Around the stator of a robot joint's motor turns a ring of 42 magnets, each 1.6 mm thick, 5 mm wide and 13 mm long, and this part holds them and closes their magnetic circuit at up to 2,826 rpm and 5 Nm. Measured rearward from the hub's flange, the hub offers a rim 85.49 mm across and 2.4 mm long, on whose end the magnets stop; their flat backs must lie 42.5 mm from the axis. Fixed parts leave a bore of 88.8 mm round the rotor, whose weight and inertia should stay low, and 1,200 are needed a year in dry air.

The ring must conduct flux, so it is steel: C45 tube, turned and nickel-plated 5 µm against rust. At 87.8 mm outside it clears the fixed parts by 0.5 mm.

Forty-two flats, 5.1 mm wide, are broached into the 84.4 mm bore. They space the magnets and give the glue a flat bed. At their corners 1.3 mm of wall remains. Half a magnet's flux at about 1 T makes 2.5 × 1/1.3 = 1.9 T there, close to saturation; that is the price of the low weight.

The front 2.55 mm is bored to 85.4 mm for a 0.09 mm press on the hub. This seat is wider than the corners of the flats, so the broach passes through without marking it. The length of 15.5 mm covers the magnets with 0.1 mm to spare.

CAD program (CadQuery, mm):

```python
"""Rotor yoke. z runs forward along the axis, and the hub's flange is at z = 26.7."""

import cadquery as cq

LEAD = 0.3  # lead-in chamfer of bores, spigots and holes
SEAM = 0.15  # chamfer at a seam
STATOR_D = 81
MAGNETS, MAGNET, AIR_GAP = 42, (1.6, 5, 13), 0.4  # thick, wide, long; centred on the stack, so they pull the rotor neither way
MAGNET_BACK = STATOR_D / 2 + AIR_GAP + MAGNET[0]
YOKE_D, YOKE_BORE, YOKE_SEAT, YOKE_START, YOKE_END, MAGNET_PLAY = 87.8, 84.4, 85.4, 11.2, 26.7, 0.1
RIM_END = 24.3
YOKE_OUTSIDE = [(YOKE_D, YOKE_START), (YOKE_D, YOKE_END)]
YOKE_INSIDE = [(YOKE_BORE, YOKE_START), (YOKE_BORE, RIM_END - SEAM), (YOKE_SEAT, RIM_END - SEAM), (YOKE_SEAT, YOKE_END)]


def section(outside, inside):
    """Half section of a turned piece."""
    corners = outside + inside[::-1]
    return cq.Workplane("XZ").polyline([(d / 2, z) for d, z in corners]).close()


magnet_seats = (
    cq.Workplane("XY")
    .polarArray(MAGNET_BACK - MAGNET[0] / 2, 0, 360, MAGNETS)
    .rect(MAGNET[0], MAGNET[1] + MAGNET_PLAY)
    .extrude(YOKE_END)
)

yoke = (
    section(YOKE_OUTSIDE, YOKE_INSIDE)
    .revolve(360, (0, 0, 0), (0, 1, 0))
    .faces("<Z").edges(cq.selectors.RadiusNthSelector(-1)).chamfer(LEAD)
    .faces(">Z").edges(cq.selectors.RadiusNthSelector(-1)).chamfer(SEAM)
    .faces(">Z").edges(cq.selectors.RadiusNthSelector(0)).chamfer(LEAD)
    .cut(magnet_seats)
)

result = yoke
```
